In a desk automaton a small anvil stands on this tree stump and takes the blows of a 3 g hammer arm. From the stump's axis at deck level, the anvil's underside lies 12 mm up. The anvil has a socket 5 mm square and 4.4 mm deep, one corner cut by 1.4 mm, centred 3 mm toward the back, and must sit firmly without glue. The deck has a conical seat 2 mm deep, 21.5 mm wide at the top and 17.5 at the bottom. A bar 9 mm wide is left across it at deck level, 1 mm behind the axis. An M3 screw comes up on the axis and reaches 7.4 mm above the deck. The smith's toes end 15.5 mm from the axis. A careless hand may push the anvil with 10 N, 30 mm above the deck. Yearly need: 100, for indoor use.

One screw on the axis can't stop rotation, so the foot does. It reaches 1.6 mm into the seat, tapers with it and straddles the bar with a slot of 9.2 mm. The stump rests on the bar, so its height is set there. The slot lies off centre like the bar, and the stump fits one way only.

The body is 22 mm across. A 10 N push toward the front tips it over the bar's edge, which can put 10 x 30/3.5 = 86 N on the screw; three printed walls form a boss round its hole.

On top stands a 4.8 mm square peg, 4 mm high, with the socket's cut corner. A printed press fit over whole faces would vary too much, so four small ribs reach 0.2 mm into the socket's walls and are crushed.

It is printed upright in PLA, peg on top. Shallow slots, one layer deep each, let the mouth of the screw hole bridge. Two grooves draw the growth rings.

The model, in build123d:

```python
"""Stump."""

from build123d import *

KEY_PLAY = 0.2  # on the whole width of slot and peg
LEAD_IN = 0.4
LAYER = 0.2
SHORT_SCREW = 10
CLEAR_D = 3.4
PILOT_D = 2.5
TIP_ROOM = 2  # pilot hole beyond a clamping screw's tip
DECK_T = 5
UNDER_CBORE = 2.4  # for the screws of smith and stump
STUMP_D = 22
STUMP_H = 12
STUMP_EDGE = 1
RING_RADII, RING_W, RING_DEPTH = (9, 6.9), 0.7, 0.4
STUMP_SINK, BAR_W, BAR_Y = 1.6, 9, 1  # the stump's foot is sunk into the deck, astride a bar that lies off centre
PEG, PEG_H, PEG_CORNER = 5, 4, 1.4  # one corner is cut, so that the anvil goes on one way only
RIB_R, RIB_H, RIB_GRIP = 0.6, 2.4, 0.2  # crush ribs on the peg, and how far each stands into the socket's wall
ANVIL_Y = 3
ON_FLOOR = (Align.CENTER, Align.CENTER, Align.MIN)
HANGING = (Align.CENTER, Align.CENTER, Align.MAX)
FIGURE_PILOT = SHORT_SCREW - DECK_T + UNDER_CBORE + TIP_ROOM


def underside(x, y, z=0):
    """A place on a face that looks down."""
    return Plane((x, y, z), z_dir=(0, 0, -1))


def pilot_hole(depth):
    """A pilot hole for M3 with its lead-in, from the origin along -z."""
    with BuildPart(mode=Mode.PRIVATE) as hole:
        Cylinder(PILOT_D / 2, depth, align=HANGING)
        Cone(PILOT_D / 2, PILOT_D / 2 + LEAD_IN, LEAD_IN, align=HANGING)
    return hole.part


def peg_section(size):
    """A square with one corner cut."""
    with BuildSketch(mode=Mode.PRIVATE) as section:
        Rectangle(size, size)
        chamfer(section.vertices().sort_by_distance((size, size))[0], PEG_CORNER)
    return section.sketch


with BuildPart() as stump:
    with Locations((0, 0, -STUMP_SINK)):
        Cylinder(STUMP_D / 2, STUMP_SINK + STUMP_H, align=ON_FLOOR)
    fillet(stump.edges().sort_by(Axis.Z)[-1], STUMP_EDGE)
    # Tapered foot with a slot for the deck's bar
    chamfer(stump.edges().sort_by(Axis.Z)[0], STUMP_SINK + LEAD_IN)
    with Locations((0, BAR_Y)):
        Box(STUMP_D, BAR_W + KEY_PLAY, STUMP_SINK, align=HANGING, mode=Mode.SUBTRACT)
    chamfer(stump.edges().filter_by(GeomType.LINE).group_by(Axis.Z)[0], LEAD_IN)
    # Growth rings
    with BuildSketch(Plane.XY.offset(STUMP_H)):
        for r in RING_RADII:
            Circle(r + RING_W / 2)
            Circle(r - RING_W / 2, mode=Mode.SUBTRACT)
    extrude(amount=-RING_DEPTH, mode=Mode.SUBTRACT)
    # Peg with a crush rib on each side
    with BuildSketch(Plane.XY.offset(STUMP_H)):
        with Locations((0, ANVIL_Y)):
            add(peg_section(PEG - KEY_PLAY))
    extrude(amount=PEG_H)
    chamfer(stump.edges().group_by(Axis.Z)[-1], LEAD_IN)
    with Locations((0, ANVIL_Y, STUMP_H)):
        with PolarLocations(PEG / 2 + RIB_GRIP - RIB_R, 4):
            Cylinder(RIB_R, RIB_H, align=ON_FLOOR)
            with Locations((0, 0, RIB_H)):
                Cone(RIB_R, 0, 2 * RIB_R, align=ON_FLOOR)
    # Pilot hole; a slot and a square, each one layer deep, bridge its mouth
    with Locations((0, BAR_Y)):
        Box(CLEAR_D, BAR_W + KEY_PLAY, LAYER, align=ON_FLOOR, mode=Mode.SUBTRACT)
    Box(CLEAR_D, CLEAR_D, 2 * LAYER, align=ON_FLOOR, mode=Mode.SUBTRACT)
    with Locations(underside(0, 0, 2 * LAYER)):
        add(pilot_hole(FIGURE_PILOT - 2 * LAYER), mode=Mode.SUBTRACT)

result = stump.part
```
